Please design the one-unit blank that closes an empty place in the front of an instrument rack. The rack follows EIA-310: panels 482.6 wide, unit pitch 44.45, tapped M6 holes in two columns 465 apart, at 15.875 above and below the unit's middle. Other panels sit directly above and below at the same pitch, and any of them must come out without loosening its neighbours. The panel bears on strips at both ends only. Somebody will steady himself on it: allow 50 N at mid-span, with the ends free to bend. It is indoors, in the operator's view, beside dark instruments. We need 60 a year.

The standard sets width and hole places; thickness, height and finish are mine. A 50 N push over the 465 span gives 50 x 465 / 4 = 5,800 N·mm. In a strip 43.65 high and 3 thick that is 89 MPa, which aluminium 5052-H32 takes without a set. At 2 mm it would be 200 MPa, about where this alloy yields, so 3 it is.

The height is 0.8 under the pitch. That gap covers the coating on both edges and lets one panel come out alone. The four holes are 7 across, which gives an M6 screw half a millimetre each way to find its thread. Corners are rounded by 1.

It is a flat laser-cut blank with no bends, then powder-coated dark.

The model, in FreeCAD:

```python
"""Rack blank 1U."""

import FreeCAD as App
import Part
from FreeCAD import Vector

U, RACK_W, RACK_COLUMNS = 44.45, 482.6, 465  # EIA-310
RACK_T = 3
RACK_HOLES = {1: (-15.875, 15.875), 3: (-28.575, 28.575), 8: (-139.7, -38.1, 38.1, 139.7)}


def rack_holes(units):
    return [(side * RACK_COLUMNS / 2, y) for side in (-1, 1) for y in RACK_HOLES[units]]


def rack_panel(units):
    """A 19 inch panel whose front is z 0."""
    height = units * U - 0.8
    panel = Part.makeBox(RACK_W, height, RACK_T, Vector(-RACK_W / 2, -height / 2, -RACK_T))
    corners = [e for e in panel.Edges if e.BoundBox.ZLength > RACK_T / 2]
    panel = panel.makeFillet(1, corners)
    holes = [Part.makeCylinder(7 / 2, RACK_T, Vector(x, y, -RACK_T)) for x, y in rack_holes(units)]
    return panel.cut(holes)


units = 1

result = rack_panel(units)
Part.show(result)
```
